- Holds four motor leads on a hub that turns ±190° with a robot's forearm, so that they don't creep as the band they form winds and unwinds.
- Hub: PA12, 70 mm diameter, 31.5 mm long, with a flat 10.7 mm from its axis. The flat can be drilled beside the leads.
- Leads: 4.8 mm each, side by side at 5 mm pitch, centred on the hub's axis where they leave over the front end. They come in from one side, across the flat, and turn through 90° about a point 22.5 mm to that side and 33 mm ahead of the hub's rear face. The tightest bends at radius 15.
- The band winds on the hub's outside, so the missing segment over the flat has to be made good.
- Dry, inside a closed drum. 300 a year.

The piece is a segment that carries on the hub's 70 mm circle, with a curved channel underneath. On one side it ends above the flat's rounded edge, over which the leads come in; on the other it stops short of the flat's edge, and the band bridges a gap of 6 mm, in which it can sag by only 0.13 mm. At 300 a year a mould for it won't pay, so I print it in PA12, which needs no draft and is kind to the leads' jackets.

The channel is 4.5 mm deep for leads of 4.8, so each is squeezed by 0.3 mm. It is 20.2 mm wide where they leave. Its inner corner has a radius of 12.4; the tightest lead's inner edge runs at 15 - 2.4 = 12.6 and just clears it.

Two 3.5 mm screws for plastics hold it, one inside the bend and one on the far side of the leads. Both stand where the clamp is solid down to the flat, so tightening stops at the set squeeze. Their heads bear 7.3 mm above the flat, well below the surface that the band winds on. The clamp starts 0.5 mm ahead of the hub's rear face.

CAD program (FreeCAD, mm):

```python
"""Lead clamp. z runs forward along the hub's axis, with the hub's rear face at z = 38; the flat faces +x, and the leads come in from -y."""

import math
import FreeCAD as App
import Part
from FreeCAD import Vector

LEAD = 0.5  # the clamp starts so far ahead of the hub's rear face
TAPPING = (3.5, 16, 6.6, 2.9)
TAPPING_CLEAR = 4
CAP_X = 71
TUBE_4, TORCH_WAY, LINER_WALL, LINER_GAP = (35, 33), 26, 1.2, 0.2  # of a tube ahead of the hub, which the leads enter beside a torch cable: its bore, the cable's way and the wall set the height of the flat; the gap is the channel's play on each side of the leads
LEAD_D = 4.8
LEAD_PLACES = (-7.5, -2.5, 2.5, 7.5)
HUB_R = 35
HUB_X = (38, 69.5)
LEAD_BEND = 15
LEAD_GRIP = 0.3
HUB_CLAMP_SEAT = 18
HUB_CLAMP_SCREWS = [(-21, 64.5), (17, 46)]


def holes(d, start, end, at):
    """Cylinders along x between two heights, at places in y and z."""
    return [Part.makeCylinder(d / 2, end - start, Vector(start, y, z), Vector(1, 0, 0)) for y, z in at]


TORCH_DROP = (TUBE_4[1] - TORCH_WAY) / 2  # the torch cable's way lies so far off the axis
LEAD_BED = TORCH_WAY / 2 - TORCH_DROP + LINER_WALL  # the flat of the hub, on which the leads turn aside
LEAD_TURN = (max(LEAD_PLACES) + LEAD_BEND, CAP_X)  # about this point: to the side, and along the axis

(back, front), side, half = HUB_X, LEAD_TURN[0], max(LEAD_PLACES) + LEAD_D / 2 + LINER_GAP

# The hub's round side, cut off at the flat and at both ends in y
low, high, z = -side - 5, HUB_R - 4, back + LEAD
a = Vector(LEAD_BED, low, z)
b = Vector(math.sqrt(HUB_R**2 - low**2), low, z)
c = Vector(math.sqrt(HUB_R**2 - high**2), high, z)
d = Vector(LEAD_BED, high, z)
profile = Part.Wire([
    Part.makeLine(a, b),
    Part.Arc(b, Vector(HUB_R, 0, z), c).toShape(),
    Part.makeLine(c, d),
    Part.makeLine(d, a),
])
body = Part.Face(profile).extrude(Vector(0, 0, front - z))

# The channel of the leads, with its bend to the side
bend = side - half
turn = LEAD_TURN[1]
bend_start = Vector(LEAD_BED, -half, turn)
bend_mid = Vector(LEAD_BED, -side + bend * math.sqrt(0.5), turn - bend * math.sqrt(0.5))
bend_end = Vector(LEAD_BED, -side, turn - bend)
before = Part.makePolygon([
    bend_end,
    Vector(LEAD_BED, -HUB_R, turn - bend),
    Vector(LEAD_BED, -HUB_R, back),
    Vector(LEAD_BED, half, back),
    Vector(LEAD_BED, half, front + 3),
    Vector(LEAD_BED, -half, front + 3),
    bend_start,
])
channel_wire = Part.Wire(before.Edges + [Part.Arc(bend_start, bend_mid, bend_end).toShape()])
channel = Part.Face(channel_wire).extrude(Vector(LEAD_D - LEAD_GRIP, 0, 0))

body = body.cut(channel)
for hole in holes(TAPPING_CLEAR, LEAD_BED, HUB_R, HUB_CLAMP_SCREWS):
    body = body.cut(hole)
for hole in holes(TAPPING[2] + 1, HUB_CLAMP_SEAT, HUB_R, HUB_CLAMP_SCREWS):
    body = body.cut(hole)

result = body.removeSplitter()
Part.show(result)
```
